- Closes the top, front and sides of an autosampler's head; an arm reaches out through its front.
- Datum: x from the head's middle, y rearward from the cover's face, z from the bench.
- Chassis inside: 324 wide, underside at z = 59, top at z = 246, rear at y = 116.
- M3 threads in the frame at x = ±148, z = 70, level with y = 2.
- Arm: axis at z = 193, travelling x = ±111. It is 25.4 across, with rails to 15.7 each side and a flag 1.5 thick reaching 24.5 to the left, 5 below the axis.
- Tie mounts on top: M3 at x = ±146, y = 104.
- A wash-station bracket in front: M3 screws at x = 88, z = 86 and 96, and an M4 plunger set from behind at z = 114.5.
- Lifting the station pulls with 8 N.
- Drips; the most visible part. 300 a year.

A box with an open rear and bottom folds from a single sheet. The top stays flat, and front and sides bend down from it. Two-millimetre 5052 carries the 8 N pull easily, and powder coating gives colour and keeps the drips off. It measures 330 by 116 by 189 mm, with 1 mm beside the chassis each side so that it slides on.

The slot is 276 by 29 mm with round ends. Its height leaves 1.8 mm above and below the arm. Its length is set by the flag, which reaches x = -135.5 at the far end and still has over 1 mm there.

The two front screws are countersunk, so that their heads don't stand proud of the face. An M3 head's cone measures 6.3 mm at its top, so a countersink of 5.6 mm, which just clears the head's 5.5 mm rim, would leave it up to 0.35 mm proud. The countersinks are therefore 6.5 mm across; at 1.55 mm deep they still leave 0.45 mm of the sheet. The tie mounts' holes are 4.5 mm for M3 screws, which gives some play to the frame below. A 5 mm hole behind the plunger lets a screwdriver set it. Corners are open at the bends' roots.

The part in FreeCAD (millimetres):

```python
"""Cover."""

import math

import FreeCAD as App
import Part
from FreeCAD import Vector

CLEAR = {3: 3.4, 4: 4.5, 5: 5.5}
SINK_D = 6.5  # across the countersink; an ISO 7046 M3 head's cone is 6.3 at its top
CORNER_GAP, CORNER_RELIEF = 0.3, 1.5  # folded box corners are open at their roots
ARM_Z = 193
HEAD_W, HEAD_D, HEAD_Z0, HEAD_Z1, SKIN = 330, 116, 59, 248, 2
SLOT_L, SLOT_H = 276, 29
COVER_SCREW_Z = 70
TIE_X = 146
TIE_Y = 104
PLATE_X = 143
PLATE_T = 10
PLATE_MID = PLATE_X + PLATE_T / 2
RINSE_X = 88
BRACKET_Z0 = 80
BRACKET_H = 46
BRACKET_SCREWS = (6, 16)
HANGER_H = 23
PLUNGER_ROOM = 5
DETENT_Z = BRACKET_H - HANGER_H / 2
PX = Vector(1, 0, 0)
PY = Vector(0, 1, 0)
NY = Vector(0, -1, 0)
NZ = Vector(0, 0, -1)
SIDES = (-1, 1)


def holes(points, way, d, depth, lead=0):
    """Holes from the points along way, with a 45 degree lead-in."""
    tools = []
    for p in points:
        tools.append(Part.makeCylinder(d / 2, depth, Vector(*p), way))
        if lead:
            tools.append(Part.makeCone(d / 2 + lead, d / 2, lead, Vector(*p), way))
    return tools


def slab(x, y, z):
    return Part.makeBox(abs(x[1] - x[0]), abs(y[1] - y[0]), abs(z[1] - z[0]), Vector(min(x), min(y), min(z)))


def bent(points, r):
    """Edges of an open line through the points, its right-angled corners rounded to r."""
    edges = []
    start = points[0]
    for a, p, b in zip(points, points[1:], points[2:]):
        u = (a - p).normalize() * r
        v = (b - p).normalize() * r
        edges.append(Part.LineSegment(start, p + u).toShape())
        edges.append(Part.Arc(p + u, p + (u + v) * (1 - math.sqrt(0.5)), p + v).toShape())
        start = p + v
    edges.append(Part.LineSegment(start, points[-1]).toShape())
    return edges


def folded(outside, t, normal):
    """Section of a strip folded at right angles, inside radius t; its outer corners run anticlockwise about normal."""
    outer = [Vector(*p) for p in outside]
    left = [normal.cross((b - a).normalize()) * t for a, b in zip(outer, outer[1:])]
    inner = [p + a + b for p, a, b in zip(outer, [Vector()] + left, left + [Vector()])]
    edges = bent(outer, 2 * t)
    edges.append(Part.LineSegment(outer[-1], inner[-1]).toShape())
    edges += bent(inner[::-1], t)
    edges.append(Part.LineSegment(inner[0], outer[0]).toShape())
    return Part.Face(Part.Wire(edges))


def slot(length, height, depth, x, y, z):
    """Round-ended slot centred on x and z, from y along +y."""
    r = height / 2
    c = length / 2 - r
    edges = [
        Part.LineSegment(Vector(x - c, y, z - r), Vector(x + c, y, z - r)),
        Part.Arc(Vector(x + c, y, z - r), Vector(x + c + r, y, z), Vector(x + c, y, z + r)),
        Part.LineSegment(Vector(x + c, y, z + r), Vector(x - c, y, z + r)),
        Part.Arc(Vector(x - c, y, z + r), Vector(x - c - r, y, z), Vector(x - c, y, z - r)),
    ]
    return Part.Face(Part.Wire([e.toShape() for e in edges])).extrude(PY * depth)


COVER_SCREWS = [(s * PLATE_MID, 0, COVER_SCREW_Z) for s in SIDES]

a, t, back = HEAD_W / 2, SKIN, 2 * SKIN + CORNER_RELIEF / 2
skirt = (HEAD_Z0, HEAD_Z1 - back)

across = folded([(a, back, HEAD_Z0), (a, back, HEAD_Z1), (-a, back, HEAD_Z1), (-a, back, HEAD_Z0)], t, NY)
across = across.extrude(PY * (HEAD_D - back))
x0 = back - a
along = folded([(x0, HEAD_D, HEAD_Z1), (x0, 0, HEAD_Z1), (x0, 0, HEAD_Z0)], t, PX)
along = along.extrude(PX * (2 * (a - back)))

skins = [along, slab((t + CORNER_GAP - a, a - t - CORNER_GAP), (0, t), skirt)]
for s in SIDES:
    skins.append(slab((s * a, s * (a - t)), (0, HEAD_D), skirt))
cover = across.multiFuse(skins).removeSplitter()

cuts = [slot(SLOT_L, SLOT_H, t, 0, 0, ARM_Z)]
cuts += holes(COVER_SCREWS, PY, CLEAR[3], t, (SINK_D - CLEAR[3]) / 2)
cuts += holes([(RINSE_X, 0, BRACKET_Z0 + z) for z in BRACKET_SCREWS], PY, CLEAR[3], t)
cuts += holes([(RINSE_X, 0, BRACKET_Z0 + DETENT_Z)], PY, PLUNGER_ROOM, t)
cuts += holes([(s * TIE_X, TIE_Y, HEAD_Z1) for s in SIDES], NZ, CLEAR[4], t)

result = cover.cut(cuts).removeSplitter()
Part.show(result)
```
